- Seats a gear rack on the top of a welded tubular runway beam, which may be 2 mm out of straight before machining.
- Datum: the rack's screw line, x = 0; the teeth look toward +x.
- Rack: 5375 mm in all, 24 x 24 mm, its back at x = -8. M6 screws every 125 mm, and one 6 mm pin 2342.5 mm past mid-length. Its underside must lie 7.5 mm above the beam.
- Pinion: its teeth come in to x = 12 and reach 1 mm below the rack's underside.
- Load: 2.9 kN of peak thrust along the rack, and 1.1 kN that pushes it toward -x.
- The rack must lie straight, and parallel to rails on the same beam.
- 80 a year, painted surroundings, dry hall.

The beam's own face is too crooked to locate a rack, so a separate bar gives metal to machine. It starts as sawn S235 flat, 25 x 15 mm, and is welded to the beam. After stress relief a portal mill cuts the seat down to 7.5 mm. The 7.5 mm of stock there, and 3 mm on the shoulder, cover the 2 mm of bow.

The shoulder is 7 mm wide, stands 4.5 mm above the seat and lies at x = -8, behind the rack. It therefore sets the rack straight and takes the 1.1 kN that the teeth push back.

In front, the bar ends at x = 10. The pinion's teeth dip below the seat and come in to x = 12, so a wider bar would foul them; this leaves 2 mm. Sideways bow could use up all of that, so the mill also trims this edge to x = 10 wherever it stands out further, down to 3 mm below the seat.

The 43 M6 threads and the reamed pin hole go right through, and continue in the beam's wall.

The part in FreeCAD (millimetres):

```python
"""X rack pad."""

import FreeCAD as App
import Part
from FreeCAD import Vector

PAD = 7.5
RACK_PAD_W = 25
DATUM_W = 7
DATUM_H = 12
MODULE = 2
RACK = 24
RACK_L = 1000
RACK_PITCH = 125
RACK_HOLE_X = -14
RACK_PIN_Y = 30
X_RACK_L = 5375
TIGHT = 0.02


def row(length, pitch):
    """Even steps along a length that is centred on 0, about half a step from each end."""
    count = round(length / pitch)
    return [(k - (count - 1) / 2) * pitch for k in range(count)]


def drill(places, d, depth):
    return [Part.makeCylinder(d / 2, depth, place) for place in places]


def rack_spots(length):
    return [Vector(0, y, 0) for y in row(length, RACK_PITCH)]


def rack_pin_spots(length):
    """One pin, in the short rack that ends a run."""
    return [Vector(0, length / 2 - length % RACK_L + RACK_PIN_Y, 0)]


def rack_holes(length, depth):
    return drill(rack_spots(length), 6, depth) + drill(rack_pin_spots(length), 6 - TIGHT, depth)


RACK_BACK = RACK - MODULE + RACK_HOLE_X  # from its screws
width = RACK_PAD_W
length = X_RACK_L
half = RACK_BACK
holes = rack_holes(X_RACK_L, PAD)
seat = PAD
height = DATUM_H

part = Part.makeBox(width, length, height, Vector(-half - DATUM_W, -length / 2, 0))
part = part.cut(Part.makeBox(width, length, height, Vector(-half, -length / 2, seat)))
part = part.cut(holes)

result = part.removeSplitter()
Part.show(result)
```
